On each leg of the drone, a socket for a cross tube grips from the inside. This piece is its counterpart on the outside, and gives the spray boom's plate a flat seat.

Datum: the leg's axis, midway along the joint. The leg is an 18 mm phenolic tube. The socket has four M3 threads, 12.5 mm to each side of the axis and 10 mm up and down, and its face stops 0.25 mm short of the axis. The boom plate has matching clearance holes and should lie no more than 15 mm out from the axis.

The cross tube loads the joint with 110 N along the leg on landing. The leg has no hole here. Wet, dirty service; 1,200 a year.

It is a grooved block, so I saw it from 6061-T6 flat bar, face and groove it on the mill, drill it in a jig and anodise it.

Grip alone must hold 110 N, since the leg isn't drilled. At a modest 500 N per screw and a friction of 0.15 on both sides of the tube, it holds 4 x 500 x 2 x 0.15 = 600 N. For this the groove is 18 mm, metal on tube, and the face stops 0.25 mm short of the axis. The joint keeps a 0.5 mm gap, so the screws squeeze the tube.

The back lies 11 mm from the axis, which leaves 2 mm of metal over the groove and keeps the boom plate close in. At 32 mm wide, the 3.4 mm holes have equal metal, 1.8 mm, toward the groove and the edge. The length is 30 mm, 5 mm past each screw.

CAD program (build123d, mm):

```python
"""Saddle."""

from build123d import *

M3_CLEAR = 3.4
LEG_D = 18
SADDLE_W, SADDLE_L, SADDLE_H, SADDLE_PITCH = 32, 30, 11, (25, 20)
TEE_GAP = 0.5
LOW = (Align.CENTER, Align.CENTER, Align.MIN)


def rod(diameter, length, at=(0, 0, 0), along=(0, 0, 1), lead_in=0):
    """A drill's or a bore's room, from `at` along a direction, with a chamfer at its mouth."""
    with BuildPart() as hole:
        with Locations(Plane(at, z_dir=along)):
            Cylinder(diameter / 2, length, align=LOW)
            if lead_in:
                Cone(diameter / 2 + lead_in, diameter / 2, lead_in, align=LOW)
    return hole.part


SADDLE_HOLES = [(u * SADDLE_PITCH[0] / 2, v * SADDLE_PITCH[1] / 2) for u in (-1, 1) for v in (-1, 1)]

with BuildPart() as saddle:
    with BuildSketch():
        with Locations((0, SADDLE_H)):
            Rectangle(SADDLE_W, SADDLE_H - TEE_GAP / 2, align=(Align.CENTER, Align.MAX))
        Circle(LEG_D / 2, mode=Mode.SUBTRACT)
    extrude(amount=SADDLE_L / 2, both=True)
    for x, z in SADDLE_HOLES:
        add(rod(M3_CLEAR, SADDLE_H, (x, 0, z), (0, 1, 0)), mode=Mode.SUBTRACT)

result = saddle.part
```
